Water running along the cable must not enter the plug. Please design the seal round the sheath.

It sits in a round seat 16 mm across. Measure from the seat's floor, which has a 10 mm hole for the cable. A pressing ring with a 10.7 mm hole comes down the seat and stops 6 mm above the floor, when the gland's nut reaches its own stop. The ring does not turn. The cable is rubber-sheathed, 8.8 mm across and bought to within 0.3; it is pushed through the seal by hand. Another part grips the cable, so this one carries no pull. The plug is used outdoors on building sites, and 20,000 are made a year.

A plain ring is enough, since seat and pressing ring shape everything round it. EPDM stands weather and stays elastic. The ring is compression moulded, with the parting at one end face, so no flash lies on the bore or the outside where it seals.

It is 16 mm outside, 7 mm long when free, and pressed to 6 mm. The 8.6 mm bore is 0.2 mm under the nominal sheath, which still lets the cable through by hand. On the thinnest sheath, 8.5 mm, a 0.1 mm gap remains until the nut closes it.

The ring nearly fills its seat from the start, so the last millimetre displaces about 143 mm³ of rubber into the sheath and the narrow gaps at both ends. That seals firmly, but the closing torque has to be tested, above all on a 9.1 mm cable.

The part in OpenSCAD (millimetres):

```openscad
// Gland seal, at its free length.
// z runs from the plug's mouth toward the cable; the seat's floor is at SEAL_Z, 103.3.

$fn = 96;

CABLE_D = 8.8; // bought to within 0.3
COLLAR_Z = 100.3;
SEAT_D = 16;
GLAND_WALL = 3;
SEAL_Z = COLLAR_Z + GLAND_WALL;
SEAL_L = 7;

eps = 0.01;

module ring(outer_d, inner_d, z0, z1) {
    translate([0, 0, z0])
        difference() {
            cylinder(d = outer_d, h = z1 - z0);
            translate([0, 0, -eps])
                cylinder(d = inner_d, h = z1 - z0 + 2 * eps);
        }
}

ring(SEAT_D, CABLE_D - 0.2, SEAL_Z, SEAL_Z + SEAL_L);
```
